All cables and air lines of a robot enter through one plate at the back of its pedestal. Design that plate.

- Pedestal: a milled face 140 x 216 mm round an opening of 106 x 188. From the opening's centre, M4 threads at x = ±59, y = -100, 0 and 100.
- Four power and signal sockets: body 18 x 44 mm, flange 24 x 66, two M3 screws 58 apart.
- Six air fittings: M20 thread 11 mm long, lock nut 4 mm thick, 23 mm across flats.
- Three user sockets: M14 thread, nut 17 mm across flats.
- On the inside, a battery pack of 52 x 28 x 15 mm under a strap with two M3 screws 68 apart.
- Plugs are pulled by hand and fittings tightened with a spanner. Oily dust.
- 300 a year.

The spanner and the pulled plugs call for a stiff plate, and the sockets and strap need ten M3 threads. Steel 5 mm thick gives both: ten turns of thread without loose nuts behind. It also leaves the air fittings 6 mm of thread for their 4 mm nuts.

The plate is 130 x 212 mm. A laser cuts the outline and all openings, 0.4 to 0.6 mm over the fittings' size. The M3 holes are drilled and tapped in a jig, and zinc protects the surface.

The rows follow the fittings' outer sizes. The four sockets stand side by side at the bottom, 26 mm apart for flanges of 24. Above them are two rows of three air fittings, 32 mm apart across and 30 in height, as their nuts measure 26.6 mm over the corners and a socket must go round each. The user sockets come next, and the battery sits at the top, inside the opening.

The spanner sets the height between the air fittings' rows. The jaws of an open one are some 13 mm wide each, and the nuts leave 9 mm between them at most, so the nuts are tightened with a socket, before the hoses go in. A 23 mm socket is about 31 mm wide and needs 15.5 + 13.3 = 28.8 mm from centre to centre. Rows 28 mm apart would clear the nuts but miss that by 0.8; at y = -7 and 23 they are 30 mm apart. The user sockets' nuts, 19.6 mm over the corners, are 27 mm above the upper row, where the socket needs 15.5 + 9.8 = 25.3.

CAD program (CadQuery, mm):

```python
"""Connector panel."""

import cadquery as cq

CLEAR = {3: 3.4, 4: 4.5, 5: 5.5, 6: 6.6, 16: 18}
PANEL_W = 130
PANEL_H = 212
PANEL_T = 5
PANEL_SCREWS = [(a * (PANEL_W / 2 - 6), b * (PANEL_H / 2 - 6)) for a in (1, -1) for b in (1, 0, -1)]
MAIN_SOCKETS, MAIN_SOCKET = [(x, -58) for x in (-39, -13, 13, 39)], (18, 44, 58)  # width, height, screw spacing
AIR_INLETS = [(x, y) for y in (-7, 23) for x in (-32, 0, 32)]  # room for a 31 mm wide socket round each nut
AIR_INLET_D = 20
USER_SOCKETS, USER_SOCKET_D = [(x, 50) for x in (-32, 0, 32)], 14
BATTERY_Y = 78
STRAP_SCREW = 34


def panel_holes():
    return [(x, y + way * MAIN_SOCKET[2] / 2) for x, y in MAIN_SOCKETS for way in (1, -1)] + [(way * STRAP_SCREW, BATTERY_Y) for way in (1, -1)]


width, height, _ = MAIN_SOCKET
sockets = (
    cq.Workplane("XY")
    .pushPoints(MAIN_SOCKETS)
    .rect(width + 0.6, height + 0.6)
    .extrude(PANEL_T)
    .edges("|Z")
    .fillet(2)
)
panel = (
    cq.Workplane("XY")
    .box(PANEL_W, PANEL_H, PANEL_T, centered=(True, True, False))
    .edges("|Z")
    .fillet(6)
    .cut(sockets)
    .faces(">Z")
    .workplane(origin=(0, 0, PANEL_T))
    .pushPoints(PANEL_SCREWS)
    .hole(CLEAR[4])
    .pushPoints(AIR_INLETS)
    .hole(AIR_INLET_D + 0.4)
    .pushPoints(USER_SOCKETS)
    .hole(USER_SOCKET_D + 0.4)
    .pushPoints(panel_holes())
    .hole(3)
)

result = panel
```
